A fabric-backed rubber diaphragm seals an air spring and rolls between its piston and a fixed ring. This part is the piston's upper half: it clamps the diaphragm's inner edge and guides its fold.

- Datum: the flat face of the piston's lower half, which has a 30 mm pilot, 6 mm high, and eight M4 threads on a 48 mm circle
- Diaphragm: 1.25 mm thick, 57.5 mm hole. Its bead, 3.25 mm high, must be squeezed to 2.5 mm; the groove below takes 1.25 mm of that
- A round lug on the hole's edge, 4.3 mm across and midway between two screws, must stop the piston turning
- Fixed ring: 107 mm bore; effective diameter wanted: 101 mm
- The fold's crown reaches 13.6 mm above the datum when the piston is down
- A load plate lies 24 mm above the datum; the piston tips 0.9°
- 690 kPa lifts the part with 3.6 kN
- Quantity: 160 a year

Squeeze on the bead decides whether the diaphragm seals, so I don't leave it to the screws' torque. A hub 1.25 mm high seats metal to metal on the lower half. With the 1.25 mm groove the bead gets exactly 2.5 mm, a squeeze of 23%.

The hub is 57 mm across and centres the diaphragm's hole with 0.25 mm of play. A 4.8 mm notch in it takes the lug.

The skirt is 95 mm across: midway between that and the ring's 107 mm lies the 101 mm effective diameter. It is 15 mm high, so its top stands 16.25 mm above the datum, past the fold's crown and 7.75 mm below the load plate. Its lower edge is rounded to 1.5 mm, as a sharp one would cut the fabric.

An 80 mm recess sinks the screw heads and leaves a 6 mm floor. Each screw holds 3.6 kN/8, about 450 N.

Hub, skirt and pilot bore are turned in one chucking, so they run true. Aluminium keeps the piston light; it is anodised.

The part in CadQuery (millimetres):

```python
"""Piston head. The diaphragm rolls on its skirt; the hub seats on the piston's lower half and sets the squeeze.

z = 0 is the skirt's lower face, 1.25 above the datum; the hub's face, at z = -1.25, lies on the datum.
"""

import cadquery as cq

PISTON_D = 95
WELL_D = 30
HEAD_H, HEAD_FLOOR, HEAD_RECESS, HEAD_CIRCLE = 15, 6, 80, 48
DIAPHRAGM_T = 1.25
BEAD_W = 2.5
BEAD_CIRCLES = (60, 116)
EDGE_PLAY = 0.25
DIAPHRAGM_HOLE = BEAD_CIRCLES[0] - BEAD_W
HUB_D = DIAPHRAGM_HOLE - 2 * EDGE_PLAY
NOTCH_D = 4.8  # in the hub, for the diaphragm's lug
HEAD_SCREWS = (HEAD_CIRCLE, 8, 0)
CLEARANCE = {3: 3.4, 4: 4.5, 5: 5.5, 6: 6.6, 8: 9, 10: 11}  # ISO 273, medium


def rim(d, z):
    """Picks the round edge about the z axis of diameter d at height z."""
    return lambda e: e.geomType() == "CIRCLE" and abs(2 * e.radius() - d) < 0.001 and abs(e.Center().z - z) < 0.001


r, bore, hub = PISTON_D / 2, WELL_D / 2 + 0.1, HUB_D / 2
head = (
    cq.Workplane("XZ")
    .polyline([(bore, -DIAPHRAGM_T), (hub, -DIAPHRAGM_T), (hub, 0), (r, 0), (r, HEAD_H),
               (HEAD_RECESS / 2, HEAD_H), (HEAD_RECESS / 2, HEAD_FLOOR), (bore, HEAD_FLOOR)])
    .close()
    .revolve(360, (0, 0, 0), (0, 1, 0))
)
head = head.edges().filter(rim(HUB_D, 0)).fillet(0.5)
head = head.edges().filter(rim(PISTON_D, 0)).fillet(1.5)
head = head.edges().filter(rim(PISTON_D, HEAD_H)).fillet(1)
head = head.edges().filter(rim(HEAD_RECESS, HEAD_FLOOR)).fillet(1)
head = head.edges().filter(rim(2 * bore, -DIAPHRAGM_T)).chamfer(0.5)
head = head.edges().filter(rim(HEAD_RECESS, HEAD_H)).chamfer(0.5)

screw_circle, count, start = HEAD_SCREWS
screws = (
    cq.Workplane("XY", origin=(0, 0, HEAD_FLOOR))
    .polarArray(screw_circle / 2, start, 360, count)
    .circle(CLEARANCE[4] / 2)
    .extrude(-(HEAD_FLOOR + DIAPHRAGM_T))
)
notch = (
    cq.Workplane("XY")
    .polarArray(DIAPHRAGM_HOLE / 2, 22.5, 360, 1)  # between the screws
    .circle(NOTCH_D / 2)
    .extrude(-DIAPHRAGM_T)
)

result = head.cut(screws).cut(notch)
```
